On the hand of a robot arm, this part carries one end of the swing axis and houses a row of gears. Datum: swing axis and lower joint face, x along the hand; mm.
- Hand housing below: six M8 at (118, ±33), (139, ±36), (143, ±12), each with a bonded seal under its head, 14 across and 1 thick.
- Swing bearing 50 × 72 × 12, z 0 to 12, with a 72 × 8 shaft seal under it. It brings about 4 kN sideways. The fixed wrist's shoulder lies at z = −9.5.
- A 48 mm sleeve rises 12 from the housing at x = 104.
- Three gears, 56 across, at x = 0, 52 and 104, z 16 to 28. The middle one turns on a 12 mm pin held here, loaded with 1.6 kN.
- Cover at z = 28: M6 at (−40, ±32), (20, ±59), (89, ±52), (152, ±29); 6 mm pins at (−12, 50), (55, −54). A 4 mm gauge pin passes at x = −42.
- Oil inside, low mass wanted. 800 a year.

Mass here hangs at the end of the arm and the loads are moderate, so the cheek is aluminium A356, sand cast and heat-treated. It is faced on both sides and bored for bearing, sleeve and pin.

The gears run in a pocket of 31 mm radius round each centre, 3 mm clear of their tips. Under the middle gear stays a 14 mm floor, which gives its pin a seat longer than its diameter.

The swing bearing's bore runs on down through a boss that ends at z = −8.5, 1 mm short of the wrist's shoulder. The boss takes the seal, so both go in from the same side. Its bore is 72.02 mm: the outer ring slides, since the inner one is the pressed ring. Above it the pocket goes deeper, so a tool can push on the inner ring.

The hole for the sleeve centres the cheek on the housing, and an O-ring in the groove round it keeps the oil in there. The counterbores at (118, ±33) cut 2.4 mm into the gear pocket, so oil reaches their screws; the bonded seals under the heads keep it from running down the holes.

The part in build123d (millimetres):

```python
"""Gear cheek. The origin is on the swing axis, 74 below the lower joint face: z = 0 in the brief is Z = 74 here."""

import math
from functools import cache
from itertools import accumulate
from typing import NamedTuple
from build123d import *

FLIP = Rot(180, 0, 0)
LEAD_IN = 0.8
STOCK = 3
FACE_STOCK = 2
BALL_PLAY = 0.02
DOWELS = {6: 16, 8: 20, 10: 30}
DOWEL_PLAY = 0.03
DOWEL_GRIP = 0.02
GAUGE_PIN = 4
PITCH = {4: 0.7, 5: 0.8, 6: 1, 8: 1.25, 10: 1.5, 12: 1.75, 16: 2, 20: 2.5}
CLEAR = {4: 4.5, 5: 5.5, 6: 6.6, 8: 9, 10: 11, 12: 13.5, 16: 17.5, 20: 22}
O_CORD = 2
O_GROOVE = (2.7, 1.6)


class Holes(NamedTuple):
    """Holes that go into a face, whose z points out of the work. A seat is a spot face or counterbore (diameter, height) that ends at the face."""
    face: Location
    spots: list
    d: float
    depth: float
    pitch: float = 0
    blind: bool = False
    seat: tuple = ()
    reamed: bool = False

    def places(self, lift=0):
        return [self.face * Pos(x, y, lift) for x, y in self.spots]


class Seat(NamedTuple):
    """A round or ring-shaped cut from top down to floor, with a lead-in at mouth if a spigot or bearing enters it."""
    face: Location
    d: float
    floor: float
    top: float
    inner: float = 0
    mouth: float = None


def polar(r, degrees):
    return r * math.cos(math.radians(degrees)), r * math.sin(math.radians(degrees))


def both_sides(spots):
    return [(x, side * y) for x, y in spots for side in (1, -1)]


def tapped(face, spots, d, depth, blind=True, seat=()):
    return Holes(face, spots, d, depth, PITCH[d], blind, seat)


def dowel_holes(face, spots, d, slides=False):
    return Holes(face, spots, d + (DOWEL_PLAY if slides else -DOWEL_GRIP), DOWELS[d] / 2 + 1, blind=True, reamed=True)


def up(z):
    return Pos(0, 0, z)


def down(z):
    return up(z) * FLIP


def flipped(spots):
    return [(x, -y) for x, y in spots]


def o_seat(face, bore, gap=0):
    """The groove for an O-ring of this bore, in a face that stands so far from its mate."""
    return Seat(face, bore + O_CORD + O_GROOVE[0], gap - O_GROOVE[1], 0, bore + O_CORD - O_GROOVE[0])


SEAL_WIDTH = 8
TRANSFER_DISTANCE = 52
CROSS_X = 2 * TRANSFER_DISTANCE
SMALL_SHAFT = 12  # the reamed hole for the middle gear's pin, which is pressed in; the pin is larger by the grip
CHEEK_Z = (74, 102)
SLEEVE_D = 48
CHEEK_SPOTS = both_sides([(118, 33), (139, 36), (143, 12)])
OVAL_X, OVAL_AXES, OVAL_FRONT = 12, (74, 69), [(89, 62), (146, 49), (162, 36), (166, 0)]
COVER_SPOTS, COVER_GAUGE = both_sides([(-40, 32), (20, 59), (89, 52), (152, 29)]), Pos(-42, 0, CHEEK_Z[1] + 8)
GEAR_FLOOR, GEAR_POCKET_R, SWING_BEARING, SLEEVE_RING = 88, 31, (72, 50, 12), 53
SEAL_BOSS_R = 48
SEAL_BOSS_SHIFT = 3
SEAL_BOSS_Z = CHEEK_Z[0] - SEAL_WIDTH - 0.5
COVER_PINS = [(-12, 50), (55, -54)]  # a round pin, and a diamond pin that is relieved along the line to it
CHEEK_GROOVE = o_seat(Pos(CROSS_X, 0, CHEEK_Z[0]) * FLIP, SLEEVE_RING)
CHEEK_SEATS = [Seat(Pos(TRANSFER_DISTANCE, 0, CHEEK_Z[1]), 250, 0, FACE_STOCK), Seat(Pos(CROSS_X + 22, 0, CHEEK_Z[0]) * FLIP, 146, 0, FACE_STOCK),
               Seat(down(SEAL_BOSS_Z), 2 * (SEAL_BOSS_R + SEAL_BOSS_SHIFT) + 4, 0, FACE_STOCK),
               Seat(down(SEAL_BOSS_Z), SWING_BEARING[0] + BALL_PLAY, SEAL_BOSS_Z - CHEEK_Z[0] - SWING_BEARING[2], 0, mouth=0),
               Seat(Pos(CROSS_X, 0, CHEEK_Z[0]) * FLIP, SLEEVE_D, -SWING_BEARING[2] - 3, 0, mouth=0),
               Seat(up(CHEEK_Z[1]), 2 * GEAR_POCKET_R, SWING_BEARING[2] + CHEEK_Z[0] - CHEEK_Z[1] - 1, 0),  # a sleeve presses the bearing's inner ring home through here
               *(Seat(Pos(k * TRANSFER_DISTANCE, 0, CHEEK_Z[1]), 2 * GEAR_POCKET_R, GEAR_FLOOR - CHEEK_Z[1], 0) for k in (1, 2))]
CHEEK_SCREW_HOLES = Holes(up(GEAR_FLOOR), CHEEK_SPOTS, CLEAR[8], GEAR_FLOOR - CHEEK_Z[0], seat=(14.5, CHEEK_Z[1] - GEAR_FLOOR))
IDLER_HOLE = Holes(up(GEAR_FLOOR), [(TRANSFER_DISTANCE, 0)], SMALL_SHAFT, GEAR_FLOOR - CHEEK_Z[0] + FACE_STOCK, reamed=True)
COVER_DOWELS = dowel_holes(up(CHEEK_Z[1]), COVER_PINS, 6)
CHEEK_HOLES = [CHEEK_SCREW_HOLES, IDLER_HOLE, tapped(up(CHEEK_Z[1]), COVER_SPOTS, 6, 14), COVER_DOWELS,
               Holes(up(CHEEK_Z[1]), [(COVER_GAUGE.position.X, 0)], CLEAR[GAUGE_PIN], CHEEK_Z[1] - SEAL_BOSS_Z)]


def turned(points):
    return Solid.revolve(Face(Wire.make_polygon([(r, 0, z) for r, z in points])), 360, Axis.Z)


def cone(r0, r1, z0, z1):
    return turned([(0, z0), (r0, z0), (r1, z1), (0, z1)])


def drilled_depth(holes):
    return holes.depth + (3 * holes.pitch if holes.blind else 0)


def core_size(holes):
    return round(holes.d - holes.pitch + 0.01, 1) if holes.pitch else holes.d


def hole_tools(holes):
    r, core, depth = holes.d / 2, core_size(holes) / 2, drilled_depth(holes)
    mouth = [(0, holes.seat[1] + 0.1), (holes.seat[0] / 2, holes.seat[1] + 0.1), (holes.seat[0] / 2, 0), (r, 0)] if holes.seat else [(0, 1), (r, 1)]
    end = [(r, -holes.depth), (core, -holes.depth), (core, -depth), (0, -depth - 0.6 * core)] if holes.blind else [(r, -depth - 1), (0, -depth - 1)]
    tool = turned(mouth + end)
    return [place * tool for place in holes.places()]


def drill(*sets):
    """Cuts holes, with their seats; threads are plain, and a blind hole ends in the drill's point."""
    if sets:
        add([tool for holes in sets for tool in hole_tools(holes)], mode=Mode.SUBTRACT)


def machine(seats):
    """Cuts faces and bores into a casting."""
    for seat in seats:
        r, top = seat.d / 2, seat.top + 0.2
        wall = [(r, top)] if seat.mouth is None else [(r, seat.mouth - LEAD_IN), (r + LEAD_IN + 0.2, seat.mouth + 0.2)]
        add(seat.face * turned([(seat.inner / 2, seat.floor), (r, seat.floor), *wall, (seat.inner / 2, wall[-1][1])]), mode=Mode.SUBTRACT)


def oval(z, size=1):
    """The outline of cheek and cover, scaled about its middle."""
    rear = [(OVAL_X + OVAL_AXES[0] * x, OVAL_AXES[1] * y) for x, y in (polar(1, a) for a in (180, 150, 120, 90))]
    upper = rear + OVAL_FRONT
    middle = (upper[0][0] + upper[-1][0]) / 2
    points = [Vector(middle + (x - middle) * (1 + size) / 2, y * size, z) for x, y in upper + flipped(upper[-2:0:-1])]
    run = [0, *accumulate(math.dist(a, b) for a, b in zip(upper + flipped(upper[-2:0:-1]), upper[1:] + flipped(upper[-2::-1])))]
    return Wire([Edge.make_spline(points, periodic=True, parameters=run)])


def gear_pocket(r, z0, z1, draft):
    with BuildSketch(Plane.XY.offset(z0)) as plan:
        with Locations((TRANSFER_DISTANCE, 0)):
            SlotCenterToCenter(CROSS_X, 2 * r)
    return Solid.extrude_taper(plan.sketch.face(), (0, 0, z1 - z0), draft)


@cache
def cheek_casting():
    with BuildPart() as cheek:
        add(Solid.make_loft([oval(CHEEK_Z[0] - FACE_STOCK, 0.97), oval(CHEEK_Z[1] + FACE_STOCK)], ruled=True))
        add(Pos(-SEAL_BOSS_SHIFT, 0, 0) * cone(SEAL_BOSS_R - 0.5, SEAL_BOSS_R, SEAL_BOSS_Z - FACE_STOCK, CHEEK_Z[0]))
        add(gear_pocket(GEAR_POCKET_R - STOCK, GEAR_FLOOR + FACE_STOCK, CHEEK_Z[1] + 3, -3), mode=Mode.SUBTRACT)
        add([cone(GEAR_POCKET_R - 5, GEAR_POCKET_R - 4, 60, 92), Pos(CROSS_X, 0, 0) * cone(SLEEVE_D / 2 - 3, SLEEVE_D / 2 - 2, 70, 92)], mode=Mode.SUBTRACT)
    return cheek.part


casting = cheek_casting()
seats = [*CHEEK_SEATS, CHEEK_GROOVE]
holes = CHEEK_HOLES

with BuildPart() as piece:
    add(casting)
    machine(seats)
    drill(*holes)

result = piece.part
```
